The pilot tells front from back by a blue glowing bar across the drone's nose. Design that bar. Measure x from the middle, height from the seam between the two body shells, and depth backward from the bar's visible face, in mm.

- Opening in the upper shell: 30.87 wide at the seam and 30.73 at its top, 3.95 high, standing on the seam.
- Below the seam, the lower shell's wall and a rib 8 wide leave a gap from depth 1.45 to 2.75, going 2.1 down. Beyond x ±10.8 a ledge on the wall stands in it, 1.73 below the seam.
- The bar drops in from above before the upper shell closes over it; it must then stay put without screws.
- It carries a lamp board, 26 x 6.4 x 1, with its front at depth 5.4. The board has two 1.5 holes at x ±11, height 1.8, and is fixed with hot melt.
- It will take knocks on the nose.
- 100,000 a year.

Light has to pass and the nose gets hit, so I mould the bar in blue-tinted polycarbonate, which is clear and tough. The face plate is 30.6 x 3.9 mm and 1.45 mm thick. That leaves 0.13 mm at each end of the opening at the seam and 0.06 mm at its top.

The shells do the fastening. Behind the plate a tongue, 26 mm wide and 1.2 mm thick, reaches 1.6 mm below the seam into the gap between wall and rib. It keeps the bar from moving forward or back, and the upper shell keeps it from lifting. The tongue ends 0.13 mm above the wall's ledge, so the plate sits on the seam. If it reached 1.8 mm down, its two ends would land on the ledge and hold the bar 0.07 mm off the seam, where the upper shell leaves only 0.05 mm.

Two pegs of 2.6 mm run back to depth 5.4 and set the lamp board's distance. Their tips step down to 1.4 mm, pass through the board's holes and stand 0.5 mm proud, which gives the hot melt something to grip. All features point backward, so a plain two-part tool is enough.

The model, in FreeCAD:

```python
"""Light bar, lying on its visible face: x from the middle, y up from the seam, z backward from the face.
NOSE, SEAM, LIGHT_Y and LIGHT_Z are places on the whole drone, where y points forward and z up."""

from math import radians, tan
import FreeCAD as App
import Part
from FreeCAD import Vector

WALL = 1.2
FINE_DRAFT = 0.7
LEAD_IN = 0.3
NOSE = 69
SEAM = 27
BAR_W, BAR_H, BAR_T, BAR_TONGUE = 30.6, 3.9, 1.45, 1.6
BOARD_T = 1
LIGHT_W = 26
LIGHT_Y = 63.5
LIGHT_Z = 28.8
LIGHT_PEG_X = 11
LIGHT_PEG_D = 1.5


def peg(d, x, y, start, end, draft=FINE_DRAFT):
    height = end - start
    return Part.makeCone(d / 2, d / 2 - height * tan(radians(draft)), height, Vector(x, y, start))


def pin(d, x, y, start, end):
    """A peg with a lead-in at its tip."""
    neck = end - LEAD_IN
    shaft = Part.makeCylinder(d / 2, neck - start, Vector(x, y, start))
    return shaft.fuse(peg(d, x, y, neck, end, 35))


def make_light_bar():
    depth = NOSE - 0.1 - LIGHT_Y
    bar = Part.makeBox(BAR_W, BAR_H, BAR_T, Vector(-BAR_W / 2, 0, 0))
    tongue = Part.makeBox(LIGHT_W, BAR_TONGUE + BAR_H - 0.6, WALL,
                          Vector(-LIGHT_W / 2, -BAR_TONGUE, BAR_T))  # tongue, clear of the ledge on the lower shell's wall
    parts = [tongue]
    for x in (LIGHT_PEG_X, -LIGHT_PEG_X):
        parts.append(peg(2.6, x, LIGHT_Z - SEAM, BAR_T + WALL, depth))
        parts.append(pin(LIGHT_PEG_D - 0.1, x, LIGHT_Z - SEAM, depth, depth + BOARD_T + 0.5))
    return bar.multiFuse(parts).removeSplitter()


result = make_light_bar()
Part.show(result)
```
